Six pivots guide the deck of a slope mower on its links. Some stand on a 3 mm wall, some on a 2 mm bracket, and one design should serve them all.

- Measure from the face of the sheet that the pivot stands on. The link's plastic bush, 10 mm bore and 7 mm long, lies between 8 and 15 mm from it and needs 1 mm of play each way.
- The sheet has a 6.2 mm hole for an M6 screw along the pivot's axis.
- An 18 × 1.6 mm washer closes the free end.
- At the deck, another wall stands 23 mm from the sheet, and the washer and a 3.3 mm screw head must fit in too.
- One pivot may carry 280 N across its axis while the link swings 24 degrees each way.
- Wet grass and dust surround it; no greasing.
- 3,000 a year.

The thin sheet is the weak neighbour. A load of 280 N in the middle of the bush, 11.5 mm out, tips the pivot with 3.2 N m. A foot of 20 mm diameter spreads this, and about 330 N of screw tension keeps it from tipping over, far less than an M6 gives.

From the 3 mm thick foot a cone narrows to a 14 mm shoulder, 7 mm from the sheet. The journal follows: 9.96 mm in diameter and 9 mm long, which gives the 7 mm bush 1 mm of play each way. The washer clamps on the sleeve's end and not on the bush, so the screw can be fully tightened while the link stays free.

The total length of 16 mm leaves 2 mm to the opposite wall after washer and head. The 6.2 mm bore locates on the screw. All surfaces are round, so the sleeve is turned from C45 bar, then zinc plated against damp.

The part in CadQuery (millimetres):

```python
"""Pivot sleeve."""

import cadquery as cq

CLOSE = {6: 6.2, 8: 8.4}  # clearance holes that also locate
PIVOT_D = 10
SLEEVE_FOOT, SLEEVE_FOOT_L, SLEEVE_L = 20, 7, 16  # a pivot is a sleeve, bolted down on a wide foot; the bush has 1 mm of end play each way
SLEEVE_FOOT_T, SLEEVE_SHOULDER, SLEEVE_JOURNAL = 3, 14, PIVOT_D - 0.04


def half_section(*corners):
    """Corners (radius, z) of a round piece, to be revolved about z."""
    return cq.Workplane("XZ").polyline(corners).close()


b, f, j = CLOSE[6] / 2, SLEEVE_FOOT / 2, SLEEVE_JOURNAL / 2
sleeve = half_section(
    (b, 0),
    (f - 0.3, 0),
    (f, 0.3),
    (f, SLEEVE_FOOT_T),
    (SLEEVE_SHOULDER / 2, SLEEVE_FOOT_L),
    (j, SLEEVE_FOOT_L),
    (j, SLEEVE_L - 0.3),
    (j - 0.3, SLEEVE_L),
    (b, SLEEVE_L),
).revolve(360, (0, 0, 0), (0, 1, 0))

result = sleeve
```
